Pressing the power button of a 0.36 kg benchtop centrifuge pushes it with 3.8 N along the bench and 1.1 N down, so at a friction of 0.5 it needs 0.3 to 0.54 kg of ballast, as a stack of three identical pieces (60,000 a year). With x across and y to the rear from the motor's axis, the stack rests on the shoulders of three 6.2 mm bosses at (-34, -32), (34, -32) and (14, 40), which rise 7.2 mm and take screws with 9 mm washers. It must clear 10.6 mm pillars at (±31, -50) and (±31, 30), 6.2 mm foot stems at (±38, 41), 8.7 mm plungers at (±51.8, 17), a rib 52.2 mm in front, the case wall 56 mm behind and the motor 10.5 mm above the shoulders, leave the floor vents open within 14.5 mm of the axis, and stand occasional drips.

Only mass is asked for, in a low space, so the plates are steel. They are stamped from galvanised strip, whose zinc protects the faces from drips.

Each plate has about 7,030 mm² of area and weighs 138 g at 2.5 mm. Three bring the unit to 0.77 kg, which holds 4.3 N (0.5 x (7.6 + 1.1)) against the 3.8 N push. The stack is 7.5 mm high and stands 0.3 mm above the bosses, so the washers clamp steel. Plates of 2 mm would end 1.2 mm below the boss tips and rattle.

The outline is a cross, 92 x 103 mm. Its cut-out corners pass the pillars with 1.7 mm to spare, and a 30 mm hole in the middle leaves the vents open. The three 6.5 mm holes slip over the bosses. They are much wider than the sheet is thick, and at least 6.7 mm of metal remains beside them, so they pierce cleanly. A single 7.5 mm plate would have holes narrower than its thickness. All corners are rounded to 3 mm.

The model, in FreeCAD:

```python
"""Weight."""

import FreeCAD as App
import Part
from FreeCAD import Vector

BOSS_D = 6
WEIGHT_SIDE = ((24, -51), (24, -43), (46, -43), (46, 23), (24, 23), (24, 52))
WEIGHT_T = 2.5
WEIGHT_R = 3
WEIGHT_SCREWS = ((-34, -32), (34, -32), (14, 40))
WEIGHT_CORNERS = [*WEIGHT_SIDE, *[(-x, y) for x, y in reversed(WEIGHT_SIDE)]]
WEIGHT_HOLES = [(0, 0, 30), *[(x, y, BOSS_D + 0.5) for x, y in WEIGHT_SCREWS]]


def make_weight():
    points = [Vector(x, y, 0) for x, y in WEIGHT_CORNERS]
    blank = Part.Face(Part.makePolygon(points + points[:1]))
    weight = blank.extrude(Vector(0, 0, WEIGHT_T))
    corners = [e for e in weight.Edges if e.BoundBox.ZLength > WEIGHT_T / 2]
    weight = weight.makeFillet(WEIGHT_R, corners)
    for x, y, d in WEIGHT_HOLES:
        weight = weight.cut(Part.makeCylinder(d / 2, WEIGHT_T, Vector(x, y, 0)))
    return weight


result = make_weight()
Part.show(result)
```
